The upper end of a wall-mounted power regulator needs closing, while warm air still gets out. Take the wall as z 0 and the unit's middle as x 0, y 0, with y up.

The panel fits between two case sides that are 297.6 apart inside and end at y 115. M4 screws come through them at y 105, z 58 and 97, and the panel must hold their threads. The heat sink ends at y 112.75; its fins fill z 1 to 33 and its base z 33 to 41. Air leaves from between the fins, and also from the space above the base, where fuses and a circuit board give off heat. The lid lies at z 118.5 and is screwed down with M4 at x ±98, y 106.5; its side edges hang down to z 110. A 6 mm control cable enters at x 137.2, z 57.2, through a grommet for a 9.5 hole. We make 1,000 a year.

A flat sheet with folded tabs does this without tooling, so I laser cut and fold 1.5 mm mild steel and powder coat it. The tabs are 297 apart outside, which leaves 0.3 a side in the case.

Each tab is 18 deep and runs from z 48 to 107. That takes in both screws and stays 3 mm under the lid's edge. The sheet is too thin for a good M4 thread, so the tabs have 5.4 holes for clinch nuts. A lip folded inwards under the lid has two more for the lid's screws.

The edge nearest the wall is at z 32: the sink's base is covered and the fins stay open. Two rows of 42 slots, 3 x 30, let out the air from above the base. One row serves the space next to the base, the other the space under the lid. The 9.5 grommet hole sits between the slots and the right-hand bend.

The model, in build123d:

```python
"""Rear panel: the unit's upper end once it hangs on the wall."""

from build123d import *

FIN_PITCH, FIN_GAPS = 9.9, 29
SINK_W = FIN_PITCH * (FIN_GAPS + 1)
DECK = 41  # from the wall to the outer face of the sink's base
T, R = 1.5, 1.2
BEND = R + T
DEPTH = 230
HEIGHT = 120
CASE_PLAY = 0.3  # a side, over sink and rear panel, for coats and folding; the screws draw the sides in
HALF_W, HALF_D = SINK_W / 2 + CASE_PLAY + T, DEPTH / 2
WALL_TOP, LIP_TOP, APRON_Z = 115, HEIGHT - T, 32
LIP_L, LIP_W = 280, 15
REAR_W = SINK_W - 2 * BEND - T
VENT = (30, 3)
VENTS = 42
VENT_PITCH = 5.9
REAR_VENT_Z = (58, 94)
REAR_TAB_W, REAR_TAB_Z = 18, (48, 107)
CLINCH_HOLE = 5.4
REAR_SCREWS = [(105, z) for z in (58, 97)]
LID_SCREW_X, LID_SCREW_Y = 98, 106.5
SPACER_H = 12
BOARD_Z = DECK + SPACER_H
CLIPS = [(-9 * FIN_PITCH, 45), (13 * FIN_PITCH, 95)]
CLIP_BORE = 6.4
CLIP_REACH = 8.5
SUPPLY_WAY, CONTROL_WAY = [(x + CLIP_REACH, y, BOARD_Z + CLIP_BORE / 2 + 1) for x, y in CLIPS]
GROMMET_AT = (CONTROL_WAY[0], CONTROL_WAY[2])
GROMMET_HOLE = 9.5
UP = (Align.CENTER, Align.CENTER, Align.MIN)


def fold(corner, along, across):
    """Section of sheet bent square: its outer corner, and the signed length of each leg."""
    tx, ty = T * along / abs(along), T * across / abs(across)
    with BuildSketch(mode=Mode.PRIVATE) as section:
        with BuildLine():
            FilletPolyline((along, 0), (0, 0), (0, across), radius=BEND)
            FilletPolyline((along, ty), (tx, ty), (tx, across), radius=R)
            Line((along, 0), (along, ty))
            Line((0, across), (tx, across))
        make_face()
    return Pos(*corner) * section.sketch


def lid_lip(side):
    """The lip that carries two lid screws: side is -1 at the lower end, 1 at the upper end."""
    with BuildPart(mode=Mode.PRIVATE) as lip:
        with BuildSketch(Plane.YZ):
            add(fold((side * HALF_D, LIP_TOP), -side * LIP_W, -2 * BEND))
        extrude(amount=LIP_L / 2, both=True)
        with Locations((0, side * LID_SCREW_Y, LIP_TOP)), GridLocations(2 * LID_SCREW_X, 0, 2, 1):
            Hole(CLINCH_HOLE / 2)
    return lip.part


def vent_row(x, z):
    with BuildSketch(mode=Mode.PRIVATE) as row:
        with Locations((x, z)), GridLocations(VENT_PITCH, 0, VENTS, 1):
            SlotOverall(*VENT, rotation=90)
    return row.sketch


with BuildPart() as panel:
    with BuildSketch(Plane.XY.offset(REAR_TAB_Z[0])):
        add(fold((SINK_W / 2, HALF_D), -REAR_TAB_W, -REAR_TAB_W))
    extrude(amount=REAR_TAB_Z[1] - REAR_TAB_Z[0])
    with BuildSketch(Plane.YZ), Locations(*REAR_SCREWS):
        Circle(CLINCH_HOLE / 2)
    extrude(amount=HALF_W, mode=Mode.SUBTRACT)
    mirror(about=Plane.YZ)
    with Locations((0, HALF_D - T / 2, APRON_Z)):
        Box(REAR_W, T, WALL_TOP - APRON_Z, align=UP)
    add(lid_lip(1))
    with BuildSketch(Plane.XZ.offset(-HALF_D)):
        add([vent_row(0, z) for z in REAR_VENT_Z])
        with Locations(GROMMET_AT):
            Circle(GROMMET_HOLE / 2)
    extrude(amount=T, mode=Mode.SUBTRACT)

result = panel.part
```
